- Takes oil mist out of compressed refrigerant gas inside an upright steel vessel with a 97.6 mm bore and a 2 mm wall.
- Three baffles lie one above another, with gaps of 18 and 22 mm. The gas rises through them.
- The gas arrives through a 7.94 mm tube with a 6.3 mm bore. This runs down through all three baffles, 7 mm off the vessel's axis, and ends 15 mm below the lowest.
- The baffles should hardly throttle the gas.
- Always wet with polyolester oil and R508B; no air or water gets in. The pressure is the same above and below, apart from the flow's small drop.
- 450 a year. A single part number for all three levels is wanted.

Oil droplets are heavier than gas, so they strike a plate where the gas turns aside. Each baffle therefore has holes on one side only, and faces the next one's blank side.

There are twelve 6 mm holes, on two arcs of 24 and 38 mm radius. Together they open 12 x 28.27 = 339 mm², about ten times the supply tube's bore of 31 mm², so they hardly throttle. The nearest hole edges stay 9 mm from the centreline; between two levels the gas has to move at least 18 mm sideways.

The supply tube's hole is 8.5 mm, and lies on the line about which the disc is turned over. Flipping the disc moves the gas holes to the other side and leaves the tube's hole where it was. So one part serves all three levels.

The disc is 96.6 mm across, 1 mm less than the nominal bore. Welded tube of this size commonly varies by about 0.5 mm either way on its diameter, so the bore can be as small as 97.1 mm. A disc of 97.4 mm, with 0.1 mm all round in the nominal bore, would be 0.3 mm too large for such a shell. The weld bridges the 0.5 mm that the smaller disc leaves all round in the nominal bore, and an 8 mm rod through the tube's holes keeps the three discs in line meanwhile.

The disc is laser cut from 2 mm S235, as thick as the wall it is welded to. It stays bare, because oil protects it and paint could come off into the circuit.

The model, in build123d:

```python
"""Separator baffle. The gas jets through the holes on one side, and leaves its oil on the next baffle, which lies the other way round"""

from build123d import *

UP = (0, 0, 1)
CUT = Mode.SUBTRACT
SEPARATOR_D = 101.6
VESSEL_T = 2
LINE_OFFSET = 7
GAS_HOLE = 8
BAFFLE_T = 2


def rods(starts, way, d, length, mode=Mode.ADD):
    add([Solid.make_cylinder(d / 2, length, Plane(Vector(start), z_dir=way)) for start in starts], mode=mode)


def drill(starts, way, d, depth):
    rods(starts, way, d, depth, CUT)


def disc(d, zs, at=(0, 0), mode=Mode.ADD):
    rods([(*at, zs[0])], UP, d, zs[1] - zs[0], mode)


with BuildPart() as baffle:
    disc(SEPARATOR_D - 2 * VESSEL_T - 1, (0, BAFFLE_T))  # welded tube varies by 0.5 either way; the weld bridges the gap
    drill([(0, LINE_OFFSET)], UP, GAS_HOLE + 0.5, BAFFLE_T)
    drill([Vector(r, 0).rotate(Axis.Z, step * k) for r, step, reach in ((24, 30, 2), (38, 20, 3)) for k in range(-reach, reach + 1)], UP, 6, BAFFLE_T)

result = baffle.part
```
